- Holds a drone propeller's rotor in its bearings. Thrust tries to pull the rotor up and off; the torque does not pass through here.
- Datum: the motor's mounting face, z upward.
- Bearings: 15 mm bore, 9 mm wide, at z 8 to 17 and z 41 to 50. The rotor enters them from above.
- Rotor bell: 15 mm bore from z 50 to 65, its upper edge chamfered to 16 mm.
- Propeller hub on top of the bell: a central recess, 20 mm across and 3.5 mm deep, must be centred.
- A fixed cover lies below, with its upper face at z 4.5.
- 432 N upward at up to 3,300 rpm, in damp and chemical mist.
- 800 a year.

Thrust must not hang on a press fit alone. I turn the shaft in one piece from 304 stainless, with a head on top: the bell pushes up against the head, and a circlip under the lower bearing stops the shaft.

The head is 19.95 mm across and 3 mm high. It presses on the bell with 432 / 111 = 4 MPa, and the same head centres the hub in its recess.

The circlip is a standard 15 x 1 in a groove 14.3 mm across, just below z 8. The groove's edge sees 432 / 16 = 27 MPa.

Over the bell's length the shaft is 15.04 mm, for a firm press. Below that it is 15 mm, so it passes through the bearings from above. It ends at z 5, half a millimetre above the cover, with a chamfer to lead it in.

The model, in build123d:

```python
"""Motor shaft."""

from build123d import *

BASE_H = 50
SHAFT_D = 15
LOWER_BEARING_Z = 8
BELL_TOP = 65
SHAFT_FROM, SHAFT_PRESS, SHAFT_HEAD_D, SHAFT_HEAD_T, CLIP_GROOVE_D, CLIP_GROOVE_W = 5, 0.04, 20, 3, 14.3, 1.1  # groove for DIN 471 15 x 1


def turned(profile):
    """The half section of a round piece, from (diameter, z) corners."""
    return Plane.XZ * Face(Wire.make_polygon([(d / 2, z) for d, z in profile]))


SHAFT_TOP = BELL_TOP + SHAFT_HEAD_T
MOTOR_SHAFT = [(0, SHAFT_FROM), (SHAFT_D - 1, SHAFT_FROM), (SHAFT_D, SHAFT_FROM + 0.5), (SHAFT_D, BASE_H + 0.5), (SHAFT_D + SHAFT_PRESS, BASE_H + 1), (SHAFT_D + SHAFT_PRESS, BELL_TOP),
               (SHAFT_HEAD_D - 0.05, BELL_TOP), (SHAFT_HEAD_D - 0.05, SHAFT_TOP - 0.5), (SHAFT_HEAD_D - 1.05, SHAFT_TOP), (0, SHAFT_TOP)]

with BuildPart() as shaft:
    revolve(turned(MOTOR_SHAFT))
    low = LOWER_BEARING_Z - CLIP_GROOVE_W
    revolve(turned([(CLIP_GROOVE_D, low), (SHAFT_D + 1, low), (SHAFT_D + 1, LOWER_BEARING_Z), (CLIP_GROOVE_D, LOWER_BEARING_Z)]), mode=Mode.SUBTRACT)

result = shaft.part
```
